Background: at the tip of a toy quadcopter's hull, between upper and lower shell, sits a small front piece that holds a camera and two lamps. Coordinates in mm: x = 0 the middle, forward is -y, z up from the floor.

What it must do:
- Fill the gap between the shells' two tips, whose inner faces stand at x ±7.1. The tips reach from y -68 to -73.5, and the shells part at z 43.2. Behind the piece, the shells' open front edge stands at y -70; at the middle, its opening runs from z 41.15 to 48.6.
- Be held by the closing shells, without screws.
- Seat a camera at (0, 44.2) looking forward: barrel 4.4 across, from y -72.05 to -77.05, on a 5 x 5 x 2.5 block behind it.
- Seat two 2 mm lamps at x ±4.8, z 46.4, and let their light out.
- Take camera and lamps from behind.
- Protect the lens in a nose-first bump.
- 100,000 a year, dry use.

A nose-first bump can land on this piece, so I choose tinted polycarbonate, which is tough. It is moulded and drawn forward.

The body is 14 mm wide, which leaves 0.1 mm to each tip of the shells. From its back, two arms reach rearward past the tips and end in outward hooks at y -67.8. The tips end at -68, so the hooks catch behind them. Once both shells are closed, the piece can shift forward by 0.2 mm but cannot come out. Hooks at y -67.2 would leave 0.8 mm, and the camera would rattle. Backward, the shells' front edge stops it after 0.05 mm.

The camera's barrel sits in a bore of 4.6 mm, and its square block in a slot behind. The tube round the barrel ends at y -77.5, about 0.45 mm ahead of the lens, so a flat surface meets the tube before the lens. The lamps push from behind into through bores of 2.15 mm, and their tips show at the front, so the tint takes none of their light. Camera and lamps are loose in their seats, and glue holds them.

Hooks alone don't hold the piece in height: it could drop about 0.55 mm, until the camera's block meets the lower shell, and rise about 1 mm, until the lamps meet the upper one. So three ribs, 1 mm deep, stand on the body's back and reach into the shells' opening. Two go down to z 41.25, on both sides of the camera's slot, and one goes up to z 48.5 above it. They leave 0.1 mm down and up.

In a bump, the shells' edge backs the body by 0.6 mm at the top. At the bottom, an underside at z 41 would give only 0.15 mm, and the bump could push it into the hull. The underside is therefore at z 40.4, which gives 0.75 mm on both sides of the camera's slot.

The front half of the mould shapes the arms' outer faces, between body and hooks. If they narrowed rearward like the arms' other faces, they would lie up to 0.03 mm inside the body's edge and catch that half. So they widen, from x ±7 at the body to ±7.02 at the hooks, which leaves 0.08 mm to the shells' tips.

CAD program (CadQuery, mm):

```python
"""Nose piece."""

import math

import cadquery as cq

DRAFT = 1.0
NOSE_PLAN = [(14.1, -28), (14.1, -37), (18.1, -41.5), (8.5, -70)]
NOSE_TIP, NOSE_EAR, NOSE_LENS_Z = -73.5, (7.1, 8.5), 44.2
LENS_D = 4.4


def lean(height, angle=DRAFT):
    return abs(height) * math.tan(math.radians(angle))


def pair(x, y):
    return [(x, y), (-x, y)]


def block(rect0, z0, rect1, z1):
    """A straight-sided block between two rectangles (x0, x1, y0, y1), at z0 and z1 forward."""
    (a0, a1, b0, b1), (c0, c1, d0, d1) = rect0, rect1
    return (
        cq.Workplane("XZ", origin=(0, -z0, 0))
        .moveTo((a0 + a1) / 2, (b0 + b1) / 2)
        .rect(a1 - a0, b1 - b0)
        .workplane(offset=z1 - z0)
        .moveTo((c0 + c1) / 2, (d0 + d1) / 2)
        .rect(c1 - c0, d1 - d0)
        .loft(ruled=True)
    )


def pad(rect, z0, z1):
    """A drafted pad, rib or pocket: its outline at z0, narrower at z1."""
    x0, x1, y0, y1 = rect
    inset = lean(z1 - z0)
    return block(rect, z0, (x0 + inset, x1 - inset, y0 + inset, y1 - inset), z1)


def boss(places, d, z0, z1, draft=0.6, tip=None):
    """Round bosses or holes: diameter d at z0, narrower at z1."""
    r0, r1 = d / 2, tip / 2 if tip else d / 2 - lean(z1 - z0, draft)
    cones = [
        cq.Solid.makeCone(r0, r1, z1 - z0, cq.Vector(x, -z0, y), cq.Vector(0, -1, 0))
        for x, y in places
    ]
    return cq.Workplane(obj=cq.Compound.makeCompound(cones))


NOSE_FACE, NOSE_LAMP = NOSE_PLAN[-1][1] - 0.05, (4.8, 46.4)
HOOK_Y, HOOK_Z = -67.8, (42.2, 45)
RIB_Z = (41.25, 48.5)  # 0.1 inside the shells' opening
IMAGER_SLOT = (-2.6, 2.6, NOSE_LENS_Z - 4, NOSE_LENS_Z + 2.6)


def nose_outline(inset=0.0):
    return (
        cq.Sketch()
        .rect(2 * (NOSE_EAR[0] - 0.1 - inset), 49.2 - 40.4 - 2 * inset)
        .vertices("<Y")
        .fillet(1.6 - inset)
        .reset()
        .vertices(">Y")
        .fillet(2.8 - inset)
        .reset()
    )


def make_nose_piece():
    back, tip = -NOSE_FACE, -NOSE_TIP
    nose = (
        cq.Workplane("XZ", origin=(0, -back, (40.4 + 49.2) / 2))
        .placeSketch(
            nose_outline(),
            nose_outline(lean(tip - back)).moved(cq.Location(cq.Vector(0, 0, tip - back))),
        )
        .loft(ruled=True)
        .faces("<Y")
        .edges()
        .fillet(1.3)
    )
    nose = nose.union(boss([(0, NOSE_LENS_Z)], 6.6, tip - 1.4, tip + 4, draft=DRAFT))
    collar = boss([(0, NOSE_LENS_Z)], 9.6, tip - 0.8, tip + 1.2, tip=6.4)
    nose = nose.union(collar.intersect(pad((-6, 6, 41.1, 49), back, tip + 2)))
    nose = nose.union(boss(pair(*NOSE_LAMP), 3.5, tip - 1.4, tip + 0.3, tip=3.2))

    # three ribs that hold it in height, two hooks behind the tips of the shells, and seats for camera and lamps
    nose = nose.union(pad((-3, 3, 47, RIB_Z[1]), back + 0.5, back - 1))
    rib = pad((3.2, 4.8, RIB_Z[0], 43), back + 0.5, back - 1)
    # an arm narrows rearward, but its outer face widens, to let go of the mould's front half
    arm = block(
        (5.8, 7, HOOK_Z[0], HOOK_Z[1]),
        back + 0.5,
        (5.84, 7.03, HOOK_Z[0] + 0.04, HOOK_Z[1] - 0.04),
        -HOOK_Y - 1,
    )
    hook = pad((6.3, 8.1, HOOK_Z[0] + 0.1, HOOK_Z[1] - 0.1), -HOOK_Y, -HOOK_Y - 1)
    for part in (rib, arm, hook):
        nose = nose.union(part).union(part.mirror("YZ"))

    return (
        nose.cut(boss([(0, NOSE_LENS_Z)], LENS_D + 0.2, back, tip + 4))
        .cut(pad(IMAGER_SLOT, back - 0.1, back + 2))
        .cut(boss(pair(*NOSE_LAMP), 2.15, back, tip + 1))
    )


result = make_nose_piece()
```
